Adjoining windings in a potted motor core belong to different phases, with up to 560 V between them and only 0.5 mm of space. A separator has to stand in each of these eleven gaps, and between either outer winding and the core's end tooth: thirteen to a motor and 3,900 a year. Seen along the travel, from the root of the slot: the insulators' flanges fill the first 0.9 mm and are 64 mm long; the windings follow, 14.5 mm high and 70.6 mm long; the tooth tips are at 16 mm. Connecting wires and a sensor sleeve run along the windings' backs, beyond 32 mm from the middle on both sides. The windings reach 110 °C, and resin must still flow in around everything.

Polyester slot film of 0.25 mm half fills the gap, so it slips in easily and leaves room for resin. It is made for this voltage and heat, and a steel-rule die cuts the flat shape cheaply at 3,900 a year.

The body is 71 mm long, just over the windings' 70.6 mm, so their ends can't touch past it. It ends 15.7 mm from the root: beyond the windings, but 0.3 mm short of the tooth tips, so it can't stand into the air gap.

At the root it narrows to a tongue 64 mm long and 0.9 mm high, which stands between the insulators' flanges. A full-width foot would stick out behind the windings, just where the wires and the sensor sleeve pass. The outer corners are rounded to 1 mm so that they don't catch on the wire.

The part in CadQuery (millimetres):

```python
"""Phase separator. Drawn lying: its tongue, at y = 0, stands between two insulators' flanges."""

import cadquery as cq

CORNER_R = 1
PUNCH_R = 0.3
SLEEVE_T = 0.9
SLEEVE_H = 15.7
INSULATOR_L = 64
FILM_T, FILM_L = 0.25, 71  # a phase separator stands in the 0.5 between two windings, and before each end tooth


def mirrored(half):
    return half + [(-x, y) for x, y in reversed(half)]


FILM_OUTLINE = mirrored([(INSULATOR_L / 2, 0), (INSULATOR_L / 2, SLEEVE_T), (FILM_L / 2, SLEEVE_T), (FILM_L / 2, SLEEVE_H)])

film = (
    cq.Workplane("XY")
    .polyline(FILM_OUTLINE)
    .close()
    .extrude(FILM_T)
    .edges("|Z exc (<X or >X)")
    .fillet(PUNCH_R)
    .edges("|Z and (<X or >X)")
    .fillet(CORNER_R)
)

result = film
```
